- Left wall of a desktop CNC router. It carries the left ends of the carriage's two guide rods, and the carriage motor.
- Datum: y from the machine's front face, z from the table.
- Rods: 12 mm, at y 235, z 137 and 217. They must come out again for repair.
- Motor: 42.3 mm square, against the inner face, axis y 248, z 168. Two M3 screws pass through this wall, 15.5 mm down and forward and 15.5 mm up and back from the axis.
- Front wall ends at y 12, with 6 mm dowels at z 42 and 82; back wall fills y 348 to 360, with screws at z 45, 190 and 335, but is cut away here above z 352. Roof rests at z 372, on y 276 to 288 only, with a screw at y 282; behind that it stops at the inner face. These dowels and 3 mm screws enter midway in the wall's thickness.
- Floor: z 15 to 27, reaching 3.8 mm past the inner face.
- Rubber feet, 10 mm wide and 3 mm high, are glued under this wall at y 26 and 334.
- Room for an electronics bay: grooves for a deck at z 167, from y 284 back, and for a panel at y 284, z 174 to 360.
- Stop button outside: screws at y 40 and 68, z 48.5; its leads come inside.
- Loads: 170 N across a rod when the bed's drive stalls, 130 N motor thrust.
- The cutter, at y 173, must be visible over this wall from obliquely above.
- 20 a year.

The wall is both frame and gantry upright, so one routed panel of 12 mm plywood does both jobs and keeps rods and motor in one set-up.

- **Rods:** seats of 11.8 mm, 8 mm deep, grip the 12 mm rods; a 1 mm lead-in starts them. 170 N on 12 x 7 mm is only 2 MPa. A 5 mm hole through the remaining 4 mm admits a drift.
- **Motor:** it fits between the rods, 4 mm above the lower one, on two 3.4 mm holes.
- **Outline:** 100 mm high in front, then sloping back at 61.5 degrees, so the cutter stays in view.
- **Joints:** a groove 4 mm deep and 12.1 mm high takes the floor. Two dowel holes face the front wall. Three screw pilots and a 20 mm high finger hold the back wall. A tab beside the roof locates it, and a pilot in the top edge takes its screw.
- **Foot:** a shallow arch leaves two 28 mm feet.
- **Stop button:** two pilots outside and a 6 mm hole for its leads.
- **Electronics bay:** the grooves are cut, but the room is missing. The carriage's upright motor, 42.3 mm square and centred on y 266, reaches y 287 at z 205 to 245, and would hit a panel at y 284. Leave deck and panel out, and hang the electronics behind the back wall.

The part in CadQuery (millimetres):

```python
"""Left side."""

from math import dist, radians, sin, sqrt, tan
import cadquery as cq

PLY = 12
CORNER = 2.2  # inside corners and dog-bone reliefs, for a 4 mm cutter
PLAY = 0.1  # of a glued housing
HOUSING_DEPTH = 4
REBATE, REBATE_DEPTH, REBATE_CORNER = 6, 3, 4.2
GROOVE, GROOVE_DEPTH = 3, 2.5
PILOT = 2.1
CLEAR_M3 = 3.4
PILOT_DEPTH = 18
DOWEL_D, DOWEL_LENGTH, DOWEL_SEAT = 6, 25, 8
DEPTH, HEIGHT = 360, 384
REAR, EAVES = DEPTH - PLY, HEIGHT - PLY
TRAY_HEIGHT, FLOOR_TOP = 100, 27
FOOT, ARCH = 40, 6
BUFFER = 3  # height of the rubber feet
KNEE_Y, SLOPE, HOOK_Z, HOOK_TIP = 148, 61.5, 335, (266, 345)
REBATE_START = 33
TOP_FRONT, SIDE_TAB = 276, (288, 314, 327)
FINGER_FOOT = EAVES - 20  # of the finger with which a side laps the back wall
EAR_Y = (TOP_FRONT + SIDE_TAB[0]) / 2
DOWEL_Z = (42, 82)
BACK_SCREW_Z = (45, 190, 335)
PANEL_Y, DECK_Z = 284, 167  # grooves for the panels of an electronics bay
SIDE_GROOVES = [((32, 70), (330, 70)), ((233, 198), (292, 198)), ((PANEL_Y, DECK_Z), (REAR, DECK_Z)), ((314, 125), (314, 200))]
PANEL_GROOVE, PANEL_GROOVE_Z = 4, (174, 360)
STOP_BOX, STOP_AT = (34, 48), (30, 26)  # at the front of the left side, facing the operator
STOP_LUG = 11
STOP_SCREWS = 28
STOP_WAY, STOP_WAY_AT = 6, (150, 33)
ROD_D = 12
ROD_SEAT, ROD_PRESS = 8, 0.2
LEAD_IN = 1
DRIFT_HOLE = 5  # a drift through it drives a rod out of its blind seat
MOTOR_HOLES = 31
SMALL_PILOT_DEPTH = 9.5
X_ROD_Y, X_ROD_Z, X_SCREW = 235, (137, 217), (248, 168)
SIDES = (-1, 1)


def outline(*corners):
    """A closed sketch through corners (x, y) or (x, y, radius), anticlockwise."""
    points = [corner[:2] for corner in corners]
    sketch = cq.Sketch().polygon(points + points[:1])
    for x, y, radius in (corner for corner in corners if len(corner) == 3):
        sketch = sketch.reset().vertices(cq.selectors.NearestToPointSelector((x, y, 0))).fillet(radius)
    return sketch.reset()


def groove(panel, start, end, width):
    """Cuts a round-ended groove, along x or y, into the upper face of a panel."""
    middle = ((start[0] + end[0]) / 2, (start[1] + end[1]) / 2)
    angle = 90 if start[0] == end[0] else 0
    return (
        panel.copyWorkplane(INNER_FACE)
        .pushPoints([middle])
        .slot2D(dist(start, end) + width, width, angle)
        .cutBlind(-GROOVE_DEPTH)
    )


def on_slope(z, inward=0):
    """y of the side's sloping edge at height z, or of a line so far inside it."""
    return KNEE_Y + (z - TRAY_HEIGHT) / tan(radians(SLOPE)) + inward / sin(radians(SLOPE))


def arch(start, end):
    """Corners of the relief that leaves a foot at each end of a wall."""
    return [(start, BUFFER), (start + ARCH, ARCH, ARCH), (end - ARCH, ARCH, ARCH), (end, BUFFER)]


def side_rebate():
    ledge, top = TRAY_HEIGHT - REBATE, HOOK_Z - 3
    return outline(
        (REBATE_START, ledge, REBATE_CORNER), (on_slope(ledge, REBATE), ledge, 20 + REBATE), (on_slope(top, REBATE), top, 18),
        (HOOK_TIP[0] - 6, HOOK_TIP[1] + 5, REBATE_CORNER), (on_slope(top, -3 * REBATE), top, REBATE_CORNER),
        (on_slope(TRAY_HEIGHT + REBATE, -REBATE), TRAY_HEIGHT + REBATE), (REBATE_START, TRAY_HEIGHT + REBATE, REBATE_CORNER))


# x is the brief's y, y is its z, and the inner face is up, at z = PLY
INNER_FACE = cq.Workplane("XY", origin=(0, 0, PLY))

side = cq.Workplane("XY").placeSketch(outline(
    (PLY, BUFFER), *arch(FOOT, DEPTH - FOOT), (REAR, BUFFER), (REAR, FINGER_FOOT), (DEPTH, FINGER_FOOT), (DEPTH, EAVES),
    (SIDE_TAB[2], EAVES, 8), (SIDE_TAB[1], HEIGHT, 8),
    (SIDE_TAB[0], HEIGHT), (SIDE_TAB[0], EAVES), (TOP_FRONT, EAVES), (TOP_FRONT, EAVES - 14, 35), HOOK_TIP,
    (on_slope(HOOK_Z), HOOK_Z, 17), (KNEE_Y, TRAY_HEIGHT, 20), (PLY, TRAY_HEIGHT))).extrude(PLY)

# dog-bone reliefs, rebate and floor housing
relief = CORNER / sqrt(2) - 0.05
side = (
    side.copyWorkplane(INNER_FACE)
    .pushPoints([(SIDE_TAB[0] - relief, EAVES + relief), (REAR + relief, FINGER_FOOT - relief)])
    .circle(CORNER)
    .cutBlind(-PLY)
    .copyWorkplane(INNER_FACE)
    .placeSketch(side_rebate())
    .cutBlind(-REBATE_DEPTH)
    .copyWorkplane(INNER_FACE)
    .pushPoints([(DEPTH / 2, FLOOR_TOP - PLY / 2 + PLAY / 2)])
    .rect(DEPTH - PLY, PLY + PLAY)
    .cutBlind(-HOUSING_DEPTH)
)

for start, end in SIDE_GROOVES:
    side = groove(side, start, end, GROOVE)
side = groove(side, *[(PANEL_Y, z) for z in PANEL_GROOVE_Z], PANEL_GROOVE)

# holes in the front, rear and top edges
side = (
    side.copyWorkplane(cq.Workplane("YZ", origin=(PLY, 0, PLY / 2)))
    .pushPoints([(z, 0) for z in DOWEL_Z])
    .circle(DOWEL_D / 2)
    .cutBlind(DOWEL_LENGTH - DOWEL_SEAT + 2)
    .copyWorkplane(cq.Workplane("YZ", origin=(REAR, 0, PLY / 2)))
    .pushPoints([(z, 0) for z in BACK_SCREW_Z])
    .circle(PILOT / 2)
    .cutBlind(-PILOT_DEPTH)
    .copyWorkplane(cq.Workplane("XZ", origin=(EAR_Y, EAVES, PLY / 2)))
    .pushPoints([(0, 0)])
    .circle(PILOT / 2)
    .cutBlind(PILOT_DEPTH)
)

# rod, motor and stop button holes
rod_hole = ROD_D - ROD_PRESS
side = (
    side.copyWorkplane(INNER_FACE)
    .pushPoints([(X_ROD_Y, z) for z in X_ROD_Z])
    .cskHole(rod_hole, rod_hole + 2 * LEAD_IN, 90, ROD_SEAT)  # blind
    .pushPoints([(X_ROD_Y, z) for z in X_ROD_Z])
    .hole(DRIFT_HOLE)
    .pushPoints([(X_SCREW[0] + s * MOTOR_HOLES / 2, X_SCREW[1] + s * MOTOR_HOLES / 2) for s in SIDES])
    .hole(CLEAR_M3)  # NEMA 17
    .pushPoints([STOP_WAY_AT])
    .hole(STOP_WAY)
    .copyWorkplane(cq.Workplane("XY"))
    .pushPoints([(STOP_AT[0] + (STOP_BOX[1] + s * STOP_SCREWS) / 2, STOP_AT[1] + (STOP_BOX[0] + STOP_LUG) / 2) for s in SIDES])
    .circle(PILOT / 2)
    .cutBlind(SMALL_PILOT_DEPTH)
)

result = side
```
